Four things meet at the rear of a servo motor: housing, floating bearing, brake and encoder. This shield holds them on one axis. z counts from the mounting face to the rear; 0° is the connector side.

- Housing: face z = 162, bore 121, sealed. Four M6 x 25 at (56.5, 38), repeated every 90°.
- Bearing 20 x 47 x 14 at z = 154 to 168, then a wave spring 2 high, 130 N. Radial load 143 N.
- Brake: back face z = 160, bore 56. On a 99 circle: M4 x 16, each with a bonded seal 7 x 1 under its head, at 60, 180 and 300°, and a 4 mm pin, 5 out, at 120°. Torque 20 N m.
- Encoder arms: z = 173.5, M3 on a 63 circle at 0, 130 and 230°.
- Cover: z = 171.5, bore 76, sealed, four M4 on a 94 circle at the diagonals.
- A 19 mm anvil reaches the shaft end from behind.
- 20,000 a year.

One A356 gravity casting, turned from both sides, keeps bearing, brake and cover concentric.

A single hub does two jobs. Its 47.01 bore lets the bearing float, and its 55.92 outside centres the brake. The wall between them is 4.5 mm. A groove in the bore takes an O-ring that stops the bearing's outer ring from creeping.

The bearing floor is at z = 170, which leaves the wave spring its 2 mm. The 32 mm hole behind it passes the anvil with 6.5 mm a side.

Brake pads are faced at z = 160. The brake's screw heads sink 5.5 deep so that the cover can lie over them. The encoder and cover threads are blind, so they open no leak. The brake's screw holes run right through, outside the cover's O-ring, so the bonded seals must shut them; a 4 mm head and a 1 mm seal take 5 of the 5.5 mm.

The spigot is 120.94 wide and 7 long, with an O-ring. Six 3 mm ribs stiffen the web, and the M6 screws stand on corners lowered by 3 mm.

The part in build123d (millimetres):

```python
"""Rear shield."""

from math import cos, hypot, radians, sin, tan
from build123d import *

STOCK, POUR_STOCK = 0.5, 1  # gap between the tapped bosses and the brake; machining stock on the casting
POUR_R = 1.5
DRAFT, CORE_DRAFT = 1.0, 2.0  # degrees
LEAD_IN = 0.5  # chamfer of bores, spigots and seats
SHIELD_PLAY = 0.06
SPIGOT_PLAY = 0.04
BEARING_FIT = 0.01
CLEAR = {3: 3.4, 4: 4.5, 6: 6.6}  # clearance holes, ISO 273
PITCH = {3: 0.5, 4: 0.7, 6: 1.0}  # ISO 261, coarse
HOUSING_REAR = 162
PLATE_REAR = 171
RIB_T = 3
TAP_BOSS_D = 9
TIE_AT = (56.5, 38)
TIE_M = 6
BODY, ARM, ARM_R, BARREL_D, BARREL_BLEND = 129, 86, 3.5, 130, 2
STATOR_BORE = 120
REAR_BORE = 121
REAR_SPIGOT_L = 7
GLAND_W = 2.7
GLAND_DEPTH = 1.6
GLAND_FROM_END = 3.5
REAR_BEARING, REAR_BEARING_Z = (20, 47, 14), 154  # 6204
SEAT_GLAND_W = 2.1
SEAT_GLAND_DEPTH = 1.2
WAVE_ROOM = 2
BRAKE_D = 108
BRAKE_BACK = 160
BRAKE_PILOT_D = 56
DOWEL_D = 4
DOWEL_L = 10
DOWEL_PLAY = 0.2
DOWEL_ANGLE = 120
BRAKE_PCD = 99
BRAKE_M = 4
BRAKE_MOUNT_ANGLES = (60, 180, 300)
PLATE, PLATE_EDGE = 130, 1.5
TIE_RECESS_W, TIE_RECESS_DEPTH = 16, 3  # the screws stand on lowered corners
REAR_ROOM_D, REAR_WEB_Z, REAR_HUB_END, PAD_D = 112, 167, 153, 11
REAR_HOLE_D = 32  # it lets a press sleeve and circlip pliers reach the bearing's inner ring
COVER_SEAT, ENCODER_SEAT, REAR_TOP = 171.5, 173.5, 175
COVER_PILOT_D, REAR_BOSS_D = 76, 46
COVER_RING = 78
COVER_GLAND_W = 2.1
COVER_GLAND_DEPTH = 1.15
BRAKE_HEAD_D, BRAKE_HEAD_DEPTH = 7.5, 5.5
COVER_FLANGE_D = 108
COVER_PCD = 94
COVER_M = 4
COVER_THREAD = 7.2
FOOT_PCD = 63
FOOT_M = 3
FOOT_THREAD = 6.5
FOOT_ANGLES = (0, 130, 230)  # unevenly spaced, so that it goes on one way only


def lean(height, angle=DRAFT):
    return height * tan(radians(angle))


def polar(radius, angle):
    return radius * cos(radians(angle)), radius * sin(radians(angle))


def turn(point, angle):
    x, y = polar(1, angle)
    return point[0] * x - point[1] * y, point[0] * y + point[1] * x


def circle_of(pcd, angles):
    return [polar(pcd / 2, a) for a in angles]


DIAGONALS = (45, 135, 225, 315)
TIES = [turn(TIE_AT, a) for a in range(0, 360, 90)]


def half_section(profile):
    with BuildSketch(Plane.XZ) as section:
        Polygon(*profile, align=None)
    return section.sketch


def rectangle_of(r0, r1, z0, z1):
    return [(r0, z0), (r1, z0), (r1, z1), (r0, z1)]


def discs(places, d, z):
    with BuildSketch(Plane.XY.offset(z)) as spots:
        with Locations(*places):
            Circle(d / 2)
    return spots.sketch


def cross(size, z):
    """The body's outline: four arms round a barrel, which leave the corners free for the mounting bolts."""
    grow = size - BODY
    with BuildSketch(Plane.XY.offset(z)) as outline:
        Circle((BARREL_D + grow) / 2)
        Rectangle(STATOR_BORE, STATOR_BORE, mode=Mode.INTERSECT)
        for angle in (0, 90):
            RectangleRounded(size, ARM + grow, ARM_R + grow / 2, rotation=angle)
        fillet([v for v in outline.vertices() if abs(hypot(v.X, v.Y) - (BARREL_D + grow) / 2) < 0.01], BARREL_BLEND)
    return outline.sketch


def ribs(inner, outer, angles, z):
    with BuildSketch(Plane.XY.offset(z)) as bars:
        for angle in angles:
            with Locations(polar((inner + outer) / 2, angle)):
                Rectangle(outer - inner, RIB_T, rotation=angle)
    return bars.sketch


def seat_gland(bearing, z):
    """Root radius and both flanks of the O-ring's groove round the middle of a bearing."""
    middle = z + bearing[2] / 2
    return bearing[1] / 2 + SEAT_GLAND_DEPTH, middle - SEAT_GLAND_W / 2, middle + SEAT_GLAND_W / 2


def circles(builder, *corners):
    """The edges round the axis that pass through these corners of a profile."""
    return [edge for edge in builder.edges().filter_by(GeomType.CIRCLE)
            if any(hypot(edge.radius - r, edge.arc_center.Z - z) < 0.01 for r, z in corners)]


def tap_drill(m, thread):
    """A blind tapped hole, its mouth at z = 0 and its point toward +z."""
    core, depth = (m - PITCH[m]) / 2, drill_depth(m, thread)
    return [(0, 0), (m / 2, 0), (m / 2, thread), (core, thread), (core, depth), (0, depth + core * tan(radians(20)))]


def drill_depth(m, thread):
    return thread + 3 * PITCH[m]


def tapped_hole(m, thread):
    with BuildPart(mode=Mode.PRIVATE) as hole:
        revolve(half_section(tap_drill(m, thread)), Axis.Z)
    return hole.part


def facing_front(places, z):
    return [Location((x, y, z), (180, 0, 0)) for x, y in places]


def facing_rear(places, z):
    return [Location((x, y, z)) for x, y in places]


REAR_SEAT_R = (REAR_BEARING[1] + BEARING_FIT) / 2
REAR_FLOOR = REAR_BEARING_Z + REAR_BEARING[2] + WAVE_ROOM
REAR_SPIGOT_R, REAR_SPIGOT_END = (REAR_BORE - SHIELD_PLAY) / 2, HOUSING_REAR - REAR_SPIGOT_L
REAR_GLAND_Z = REAR_SPIGOT_END + GLAND_FROM_END
REAR_HUB_R, BRAKE_SEAT_R = (BRAKE_PILOT_D - 2 * SPIGOT_PLAY) / 2, BRAKE_D / 2 + 1
COVER_PILOT_R, REAR_BOSS_R = (COVER_PILOT_D - 2 * SPIGOT_PLAY) / 2, REAR_BOSS_D / 2
REAR_SPIGOT_TURNED = [(REAR_SPIGOT_R - LEAD_IN, REAR_SPIGOT_END), (REAR_SPIGOT_R, REAR_SPIGOT_END + LEAD_IN), (REAR_SPIGOT_R, HOUSING_REAR)]
REAR_SEAT_TURNED = [(REAR_SEAT_R + LEAD_IN, REAR_HUB_END), (REAR_SEAT_R, REAR_HUB_END + LEAD_IN), (REAR_SEAT_R, REAR_FLOOR),
                    (REAR_HOLE_D / 2, REAR_FLOOR), (REAR_HOLE_D / 2, REAR_TOP)]
REAR_STEPS_TURNED = [(REAR_BOSS_R - LEAD_IN, REAR_TOP), (REAR_BOSS_R, REAR_TOP - LEAD_IN), (REAR_BOSS_R, ENCODER_SEAT),
                     (COVER_PILOT_R - LEAD_IN, ENCODER_SEAT), (COVER_PILOT_R, ENCODER_SEAT - LEAD_IN), (COVER_PILOT_R, COVER_SEAT)]
REAR_GLAND = (REAR_BORE / 2 - GLAND_DEPTH, REAR_GLAND_Z - GLAND_W / 2, REAR_GLAND_Z + GLAND_W / 2)
REAR_SEAT_GLAND = seat_gland(REAR_BEARING, REAR_BEARING_Z)
DOWEL_AT, DOWEL_HOLE_DEPTH, TIE_SEAT = polar(BRAKE_PCD / 2, DOWEL_ANGLE), DOWEL_L / 2 + 1, PLATE_REAR - TIE_RECESS_DEPTH


def rear_shield_casting():
    parting, pad = HOUSING_REAR - POUR_STOCK, BRAKE_BACK - POUR_STOCK
    step, deep = lean(2, 6), lean(REAR_WEB_Z - REAR_HUB_END, CORE_DRAFT)
    hub, seat, spigot, hole = REAR_HUB_R + POUR_STOCK, REAR_SEAT_R - POUR_STOCK, REAR_SPIGOT_R + POUR_STOCK + step, REAR_HOLE_D / 2 - POUR_STOCK
    with BuildPart() as shield:
        extrude(cross(PLATE, parting), PLATE_REAR - parting, taper=DRAFT)
        fillet(shield.edges().group_by(Axis.Z)[-1], PLATE_EDGE)
        # seats of the cover and the encoder
        revolve(half_section([
            (0, PLATE_REAR), (COVER_FLANGE_D / 2 + POUR_STOCK, PLATE_REAR), (COVER_FLANGE_D / 2, COVER_SEAT + POUR_STOCK),
            (COVER_PILOT_R + POUR_STOCK + step, COVER_SEAT + POUR_STOCK), (COVER_PILOT_R + POUR_STOCK, ENCODER_SEAT + POUR_STOCK),
            (REAR_BOSS_R + POUR_STOCK + step, ENCODER_SEAT + POUR_STOCK), (REAR_BOSS_R + POUR_STOCK, REAR_TOP), (0, REAR_TOP)]), Axis.Z)
        # spigot and bearing hub, with the room between them
        extrude(discs([(0, 0)], 2 * spigot, parting), REAR_SPIGOT_END - parting, taper=CORE_DRAFT)
        extrude(discs([(0, 0)], 2 * hub + 1, REAR_SPIGOT_END), REAR_HUB_END - REAR_SPIGOT_END)
        web = [(REAR_ROOM_D / 2 - deep, REAR_WEB_Z), (hub + deep, REAR_WEB_Z)]
        revolve(half_section([(hub, REAR_HUB_END), (REAR_ROOM_D / 2, REAR_HUB_END), *web]), Axis.Z, mode=Mode.SUBTRACT)
        # cored bore
        floor = (seat - deep, REAR_FLOOR - POUR_STOCK)
        revolve(half_section([(0, REAR_HUB_END), (seat, REAR_HUB_END), floor, (hole, floor[1]), (hole - step, REAR_TOP), (0, REAR_TOP)]), Axis.Z, mode=Mode.SUBTRACT)
        fillet(circles(shield, *web, floor, (spigot, parting)), POUR_R)
        extrude(ribs(hub - 1, REAR_ROOM_D / 2 + 1, range(0, 360, 60), REAR_WEB_Z), HOUSING_REAR - REAR_WEB_Z, taper=CORE_DRAFT)
        with BuildSketch(Plane.XY.offset(REAR_WEB_Z)):
            for angle in (*BRAKE_MOUNT_ANGLES, DOWEL_ANGLE):
                with Locations(polar((BRAKE_PCD + PAD_D / 2) / 2, angle)):
                    SlotCenterToCenter(PAD_D / 2, PAD_D, rotation=angle)
        extrude(amount=pad - REAR_WEB_Z, taper=CORE_DRAFT)
        extrude(discs(circle_of(COVER_PCD, DIAGONALS) + circle_of(FOOT_PCD, FOOT_ANGLES), TAP_BOSS_D, REAR_WEB_Z), BRAKE_BACK + STOCK - REAR_WEB_Z, taper=CORE_DRAFT)
    return shield.part


with BuildPart() as shield:
    add(rear_shield_casting())
    for cut in ([*REAR_SPIGOT_TURNED, (PLATE, HOUSING_REAR), (PLATE, REAR_SPIGOT_END)],
                [*REAR_SEAT_TURNED, (0, REAR_TOP), (0, REAR_HUB_END)],
                [*REAR_STEPS_TURNED, (PLATE, COVER_SEAT), (PLATE, REAR_TOP)],
                # pilot and pads for the brake
                [(REAR_HUB_R - LEAD_IN, REAR_HUB_END), (REAR_HUB_R, REAR_HUB_END + LEAD_IN), (REAR_HUB_R, BRAKE_BACK),
                 (BRAKE_SEAT_R, BRAKE_BACK), (BRAKE_SEAT_R, REAR_HUB_END)],
                rectangle_of(REAR_GLAND[0], REAR_BORE, *REAR_GLAND[1:]), rectangle_of(0, *REAR_SEAT_GLAND),
                rectangle_of(COVER_RING / 2, COVER_RING / 2 + COVER_GLAND_W, COVER_SEAT - COVER_GLAND_DEPTH, COVER_SEAT)):
        revolve(half_section(cut), Axis.Z, mode=Mode.SUBTRACT)
    extrude(discs(TIES, CLEAR[TIE_M], HOUSING_REAR), PLATE_REAR - HOUSING_REAR, mode=Mode.SUBTRACT)
    with BuildSketch(Plane.XY.offset(TIE_SEAT)):
        with PolarLocations(0, len(TIES)):
            with Locations((TIE_AT[0] + TIE_RECESS_W / 2, TIE_AT[1])):
                SlotCenterToCenter(TIE_RECESS_W, TIE_RECESS_W)
    extrude(amount=TIE_RECESS_DEPTH, mode=Mode.SUBTRACT)
    with Locations(*facing_front([DOWEL_AT], BRAKE_BACK)):
        CounterSinkHole((DOWEL_D + DOWEL_PLAY) / 2, (DOWEL_D + DOWEL_PLAY) / 2 + LEAD_IN, DOWEL_HOLE_DEPTH, 90)
    with Locations(*facing_rear(circle_of(BRAKE_PCD, BRAKE_MOUNT_ANGLES), COVER_SEAT)):
        CounterBoreHole(CLEAR[BRAKE_M] / 2, BRAKE_HEAD_D / 2, BRAKE_HEAD_DEPTH, COVER_SEAT - BRAKE_BACK)
    with Locations(*facing_front(circle_of(COVER_PCD, DIAGONALS), COVER_SEAT)):
        add(tapped_hole(COVER_M, COVER_THREAD), mode=Mode.SUBTRACT)
    with Locations(*facing_front(circle_of(FOOT_PCD, FOOT_ANGLES), ENCODER_SEAT)):
        add(tapped_hole(FOOT_M, FOOT_THREAD), mode=Mode.SUBTRACT)

result = shield.part
```
